Needed: a rigid mount for a magnetic brake's pivot, hung under the right rail of a folding deck. The pivot is an 8 mm steel stud lying across the machine, welded into the mount and reaching inboard. The brake it carries puts up to 50 N on it, 37 mm inboard of the rail's centre. Magnets run 2 mm from a spinning ring, so the stud must stay square.

Datum is the folding axis, at mid-height of the rail. The rail is 20 mm wide and 40 mm high and ends 96 mm ahead of the axis. The stud lies 82 mm ahead and 80.4 mm below. As the deck folds, the mount swings over a fixed steel channel whose nearest face is 137.7 mm from the axis, so everything must pass inside that. Any open tube end gets a push-in plug with a 7 mm shank and a 2.5 mm head. 30,000 a year.

A 50 N load is small, so stiffness and position decide the shape. I hang a piece of 20 x 40 x 1.5 mm steel tube under the rail, flush with its front end. It has the rail's width, can be welded all round, and supports the stud in two walls 20 mm apart over their outer faces. A flat strip would twist under the 37 mm offset.

The tube is 72 mm long and ends 92 mm below the folding axis. With its plug, the far corner is at the root of 96² + 94.5², which is 135 mm from the axis. It clears the fixed channel by 3 mm.

The stud's hole is 8.1 mm, drilled through both walls in a jig, 11.6 mm above the lower end. Its edge is then 7.5 mm up, just clear of the plug's 7 mm shank. Sawing and drilling are all it needs before welding and powder coating.

The part in CadQuery (millimetres):

```python
"""Brake post. x runs across from the rail's middle, y forward from a point 76 ahead of the folding axis, z up from the axis, square to the rail."""

import cadquery as cq
from math import cos, radians, sin

wall = 1.5
corner = 2.5
rail_w, rail_h = 20, 40
sleeve_section = (14, 2.9)
rail_front = 96
rail_top = rail_h / 2
front_s = 44
roller_n = 5
plate_t = 2.5
carrier_r = 84
brake_angle = -66
post_low = -92
brake_reach = carrier_r + plate_t + sleeve_section[0] / 2
brake_s = front_s + brake_reach * cos(radians(brake_angle))
brake_n = roller_n + brake_reach * sin(radians(brake_angle))

post_length = -rail_top - post_low

bore = (
    cq.Workplane("XY", origin=(0, 0, post_low))
    .rect(rail_w - 2 * wall, rail_h - 2 * wall)
    .extrude(post_length)
    .edges("|Z")
    .fillet(corner - wall)
)

post_holes = (
    cq.Workplane("YZ", origin=(-rail_w / 2, brake_s - rail_front + rail_h / 2, brake_n))
    .circle(8.1 / 2)
    .extrude(rail_w)
)

result = (
    cq.Workplane("XY", origin=(0, 0, post_low))
    .rect(rail_w, rail_h)
    .extrude(post_length)
    .edges("|Z")
    .fillet(corner)
    .cut(bore)
    .cut(post_holes)
)
```
